- Keeps rain out of the joint between a small bolted cap and the flat top of a valve body.
- Datum: midpoint between the two cap bolts, on the body's top; x runs through the bolts.
- Cap's sole: 29 mm wide in the middle, with ears of 7.5 mm radius at x ±23, joined by tangents. Nothing may show outside it.
- Under each ear a Ø11 collar stands on the body and holds the sole 3.2 mm above it.
- A spindle comes up at x 1. Its retaining clip sweeps a radius of 9.05 mm, just above the body's top. The spindle turns only with the cap off.
- A recess in the body's top reaches 14 mm along x.
- Weather from -20 °C; the body may reach 100 °C. No pressure. The cap comes off a few times in 30 years.
- 4,000 a year.

Only rain has to be stopped, so a flat gasket cut from nitrile sheet by water jet will do. The sheet is 4 mm thick. When the collars meet the body it is squeezed to 3.2 mm, or 20%, however hard the bolts are pulled.

The outline follows the cap's sole, 0.8 mm inside it. Two 11 mm holes fit round the collars, which also keep the gasket in place while the cap goes on. They leave a web of only 1.2 mm round each ear, the narrowest part of the cut.

A gasket cut flush with the sole would show outside it when squeezed. Rubber keeps its volume, and the collars fill the holes, so a 2 mm web would grow outwards to 2 × 4 / 3.2 = 2.5 mm, and about 0.5 mm of it would show. The outline is therefore 0.8 mm inside the sole's all round: FLANGE_W 27.4 and EAR_R 6.7. The 1.2 mm web grows to 1.2 × 4 / 3.2 = 1.5 mm and stays 0.5 mm inside the sole. It is too slender for a steel-rule die in 4 mm sheet, hence the water jet.

The broad shoulders between the middle hole and the collars have more rubber to shed, a quarter of their area. Left whole, they would push out rubber from as far as 5 mm inside the edge, which would move by up to 5 × 0.25 = 1.3 mm and show. Four 4 mm relief holes give this rubber room. What still flows outwards then lies within 2.7 mm of the edge, which moves by 2.7 × 0.25 = 0.7 mm at most. The sole covers these holes, with 1.6 mm of rubber outside them.

The middle hole is 20.5 mm. The clip reaches 10.05 mm from the centre, because the spindle stands 1 mm aside, so it clears the unsqueezed rubber by 0.2 mm. The gasket overlaps the ends of the recess, and still has about 1.3 mm of land on the body at the narrowest place, which is enough for rain.

The model, in build123d:

```python
"""Cap gasket."""

from math import asin, cos, sin
from build123d import *

FLANGE_W = 27.4  # 0.8 inside the cap's sole all round, as the squeezed rubber spreads
EAR_R = 6.7
GASKET_T = 4
COLLAR_D = 11
GASKET_HOLE = 20.5
BOLT_SPAN = 46
FLANK = asin((FLANGE_W - 2 * EAR_R) / BOLT_SPAN)  # slant of the flange's straight sides
BOLTS = GridLocations(BOLT_SPAN, 0, 2, 1).local_locations
RELIEF_D = 4  # room for the squeezed rubber of the broad shoulders
RELIEFS = GridLocations(32, 11, 2, 2).local_locations


def flange_outline():
    """Two ears, joined to the round middle by tangents."""
    with BuildSketch(mode=Mode.PRIVATE) as outline:
        Circle(FLANGE_W / 2)
        with Locations(BOLTS):
            Circle(EAR_R)
        normal = Vector(sin(FLANK), cos(FLANK))
        a, b = normal * FLANGE_W / 2, Vector(BOLT_SPAN / 2, 0) + normal * EAR_R
        with PolarLocations(0, 2):
            Polygon((a.X, -a.Y), (b.X, -b.Y), (b.X, b.Y), (a.X, a.Y), align=None)
    return outline.sketch


with BuildPart() as gasket:
    extrude(flange_outline(), GASKET_T)
    Hole(GASKET_HOLE / 2)
    with Locations(BOLTS):
        Hole(COLLAR_D / 2)
    with Locations(RELIEFS):
        Hole(RELIEF_D / 2)

result = gasket.part
```
